Two facing breakers draw their current through this part from one of a panel's two bars. Datum: midway between the bars, on their top faces. Its own bar is centred on x = -54, the other line's on x = 54; both are 35 mm wide, with 0.3 mm of side play. Opposite lines need 19 mm of air.

It is held to its bar by a 10-32 screw. Posts at x = -14, 0 and 14 support it at z = 17.5, and the middle one takes a 4.17 mm screw. Bolt-on breakers use 10-32 screws at x = ±14. Plug-on jaws grip a 10 x 4 mm blade just outward of these, and are pushed on from the front.

Outward of x = -47 a deck lies at z = 9. Fins leave 17 mm across the row. One breaker takes up to 125 A, both together 140 A. Indoor air; 84,000 a year.

The jaws fix the blades at 10 x 4 mm, so the metal must carry 140 / 40 = 3.5 A/mm². I choose copper, silver flashed for the contacts. At 84,000 a year, a progressive die pierces, shaves and bends it; the threads are tapped afterwards.

The pad widens to 14 mm round the breaker screws. That leaves 36.7 mm² beside a hole, or 3.4 A/mm² at 125 A. The foot is 14 mm wide too, for its own screw.

The riser stands at x = -42 to -38, and its bend ends at -46, just inside the deck's edge. Under the deck, the 4 mm foot leaves 5 mm for the screw head.

The free blade ends at x = 28. To the other bar's edge, at 36.2 with its play, the gap is √(8.2² + 17.5²) = 19.3 mm. One millimetre more of blade would leave 18.9.

A second screw, in the middle of the pad, stops the connector from turning on its foot. Its hole is a slot, 5.5 x 4.5 mm, which takes up errors between bar and post.

The model, in build123d:

```python
"""Branch connector. Feeds two facing breakers: bolt-on tabs take the two 10-32 holes in its pad, plug-on jaws grip the edges of the stab beyond each."""

from itertools import pairwise
from math import atan2, cos, degrees, dist, radians, sin, tan
from build123d import *

DOWN = (Align.CENTER, Align.CENTER, Align.MAX)
SIDES = (-1, 1)
OVERRUN = 2  # of a cut, past the face that it opens
NO_10 = (4.83, 0.794)
NO_8_CLEAR = 4.5
BUS_X = 54
CONNECTOR_W, STAB_W, CONNECTOR_T, CONNECTOR_R = 14, 10, 4, 2
STAB_R, STAB_LEAD_IN = 0.8, 0.4  # corners of the shaved stabs, and the round of their upper edges
CONNECTOR_RISE, CONNECTOR_HOLE, BREAKER_SCREW_X = 17.5, 5.1, 14
CONNECTOR_HEEL, CONNECTOR_FOOT, CONNECTOR_RISER, CONNECTOR_PAD, CONNECTOR_TIP = 63, 49.5, 38, 17, 28  # the tip keeps 19 from the other line's bar
CONNECTOR_STEP = (CONNECTOR_W - STAB_W) / 2  # its foot and its pad are wider than the stabs
FOOT_EDGE = [(-CONNECTOR_HEEL, CONNECTOR_W / 2), (-CONNECTOR_FOOT, CONNECTOR_W / 2), (CONNECTOR_STEP - CONNECTOR_FOOT, STAB_W / 2)]
STAB_EDGE = [(-CONNECTOR_PAD, STAB_W / 2), (-CONNECTOR_PAD, CONNECTOR_W / 2), (CONNECTOR_PAD, CONNECTOR_W / 2), (CONNECTOR_PAD, STAB_W / 2),
             (CONNECTOR_TIP, STAB_W / 2)]
PAD_SLOT = (5.5, NO_8_CLEAR)


def way(angle):
    return Vector(cos(radians(angle)), sin(radians(angle)))


def strip_section(plane, start, heading, steps, t):
    """Section of a bent strip, whose metal lies left of the path. Steps: (flat, bend to the left, inner radius)."""
    here = Vector(start)
    with BuildSketch(plane) as section:
        with BuildLine():
            Line(here, here + way(heading + 90) * t)
            for flat, bend, radius in steps:
                left, ahead = way(heading + 90), here + way(heading) * flat
                Line(here, ahead)
                Line(here + left * t, ahead + left * t)
                here = ahead
                if bend:
                    reach = radius + t if bend > 0 else -radius
                    centre = here + left * reach
                    for r in (reach, reach - t):
                        ThreePointArc(*[centre - way(heading + 90 + bend * k) * r for k in (0, 0.5, 1)])
                    heading += bend
                    here = centre - way(heading + 90) * reach
            Line(here, here + way(heading + 90) * t)
        make_face()
    return section.sketch


def folded(plane, corners, t):
    """Section of a sheet folded at these corners, to an inner radius of one thickness; its metal lies to their left."""
    legs = list(pairwise(corners))
    headings = [degrees(atan2(b[1] - a[1], b[0] - a[0])) for a, b in legs]
    bends = [(b - a + 180) % 360 - 180 for a, b in pairwise(headings)] + [0]
    setbacks = [0] + [(2 * t if bend > 0 else t) * tan(radians(abs(bend) / 2)) for bend in bends]
    steps = [(dist(*leg) - setbacks[k] - setbacks[k + 1], bends[k], t) for k, leg in enumerate(legs)]
    return strip_section(plane, corners[0], headings[0], steps, t)


def holes(places, d, deep):
    """Plain holes, down from these places."""
    with Locations(*places):
        Cylinder(d / 2, deep, align=DOWN, mode=Mode.SUBTRACT)


path = [(-CONNECTOR_HEEL, 0), (-CONNECTOR_RISER, 0), (-CONNECTOR_RISER, CONNECTOR_RISE), (CONNECTOR_TIP, CONNECTOR_RISE)]
top, edge = CONNECTOR_RISE + CONNECTOR_T, FOOT_EDGE + STAB_EDGE
with BuildPart() as connector:
    extrude(folded(Plane.XZ, path, CONNECTOR_T), CONNECTOR_W, both=True)
    with BuildSketch() as plan:
        Polygon(*[(x, -y) for x, y in edge], *edge[::-1], align=None)
        fillet(plan.vertices().filter_by(lambda corner: corner.X < -CONNECTOR_RISER), CONNECTOR_R)
        fillet(plan.vertices().filter_by(lambda corner: corner.X > -CONNECTOR_RISER), STAB_R)
        SlotOverall(*PAD_SLOT, mode=Mode.SUBTRACT)
    extrude(amount=top + OVERRUN, both=True, mode=Mode.INTERSECT)
    fillet(connector.faces().sort_by(Axis.Z)[-1].outer_wire().edges().filter_by(Axis.X), STAB_LEAD_IN)
    holes([(-BUS_X, 0, CONNECTOR_T)], CONNECTOR_HOLE, CONNECTOR_T)
    holes([(side * BREAKER_SCREW_X, 0, top) for side in SIDES], NO_10[0], CONNECTOR_T)

result = connector.part
```
